- This wheel leans on a pallet load and rolls along it, so that a robot can follow the load's side. A belt round it touches the load.
- Datum: the wheel's lower face, on its upright axis.
- Two 6001 bearings (28 outside, 8 wide) sit on a fixed axle, between 7 and 34 above the datum, with an 11 spacer between their inner rings. The axle ends at 39; nothing may stand out above the wheel.
- The belt is 41 wide and 3 thick, with a guide rib 6 wide and 3 deep in its middle. It also runs round a 94 pulley, 162 away.
- A fixed cover comes within 110 of the axis.
- Load: up to 60 N of steady push, knocks of 150 N; belt speed 0.82 m/s.
- Dry, dusty, indoors. 200 a year.

A large wheel rolls over gaps between cartons, so I take most of the room there is: 190 mm across, 196 with its belt, which leaves 12 mm to the cover. The belt doesn't pass between wheel and pulley, so their rims are bare there and stand 20 mm apart.

PA6 takes knocks and needs no paint. At 200 a year the wheel is turned from solid, 42 mm wide for the 41 mm belt. A groove 7 wide and 4 deep takes the belt's rib, so the belt can't climb off when the load drags it up or down.

The bearings sit in seats bored from both sides, with the 11 mm of nylon between them as their shoulder. Each seat is 0.045 mm under the bearing's size, a tighter press than in metal, because nylon gives. Recesses 52 mm wide, 8 deep above and 7 below, sink bearings, clip and axle end inside the wheel.

The model, in FreeCAD:

```python
"""Feeler wheel."""

import FreeCAD as App
import Part
from FreeCAD import Vector

UP = Vector(0, 0, 1)
DOWN = Vector(0, 0, -1)
BREAK = 0.5  # lead-in on shafts and bores
B6001 = (12, 28, 8, 17.1)
NYLON_SEAT = 0.045
FEELER_WHEEL_D = 190
FEELER_H = 42
BELT_RIB = (6, 3)
FEELER_RECESS_D = 52
FEELER_RECESS = 8
FEELER_LOW_RECESS = 7


def hole(d, depth, z, way=UP):
    """A hole that goes in at height z on the face that looks along way."""
    return Part.makeCylinder(d / 2, depth, Vector(0, 0, z), -way)


def revolved(points):
    """A round body about z from its half section (radius, z)."""
    corners = [Vector(r, 0, z) for r, z in points]
    section = Part.Face(Part.makePolygon(corners + corners[:1]))
    return section.revolve(Vector(0, 0, 0), UP, 360)


def seat(d, depth, z, way):
    """A seat with its lead-in, going in at height z on the face that looks along way."""
    tool = revolved([(0, 0), (d / 2 + BREAK, 0), (d / 2, -BREAK), (d / 2, -depth), (0, -depth)])
    tool.Placement = App.Placement(Vector(0, 0, z), App.Rotation(UP, way))
    return tool


def bearing_seat(size, z, way, press):
    return seat(size[1] - press, size[2], z, way)


def belt_wheel(d):
    """A pulley with a groove for the belt's guide rib."""
    r, middle, (rib, deep) = d / 2, FEELER_H / 2, BELT_RIB
    wheel = revolved([
        (0, 0), (r - 1, 0), (r, 1),
        (r, middle - rib / 2 - 0.5), (r - deep - 1, middle - rib / 2 - 0.5),
        (r - deep - 1, middle + rib / 2 + 0.5), (r, middle + rib / 2 + 0.5),
        (r, FEELER_H - 1), (r - 1, FEELER_H), (0, FEELER_H),
    ])
    wheel = wheel.cut(hole(23, FEELER_H, FEELER_H))
    wheel = wheel.cut(hole(FEELER_RECESS_D, FEELER_RECESS, FEELER_H))
    wheel = wheel.cut(hole(FEELER_RECESS_D, FEELER_LOW_RECESS, 0, DOWN))
    wheel = wheel.cut(bearing_seat(B6001, FEELER_H - FEELER_RECESS, UP, NYLON_SEAT))
    wheel = wheel.cut(bearing_seat(B6001, FEELER_LOW_RECESS, DOWN, NYLON_SEAT))
    return wheel


wheel = belt_wheel(FEELER_WHEEL_D)
wheel = wheel.cut(hole(100, 1.5, FEELER_H))

result = wheel.removeSplitter()
Part.show(result)
```
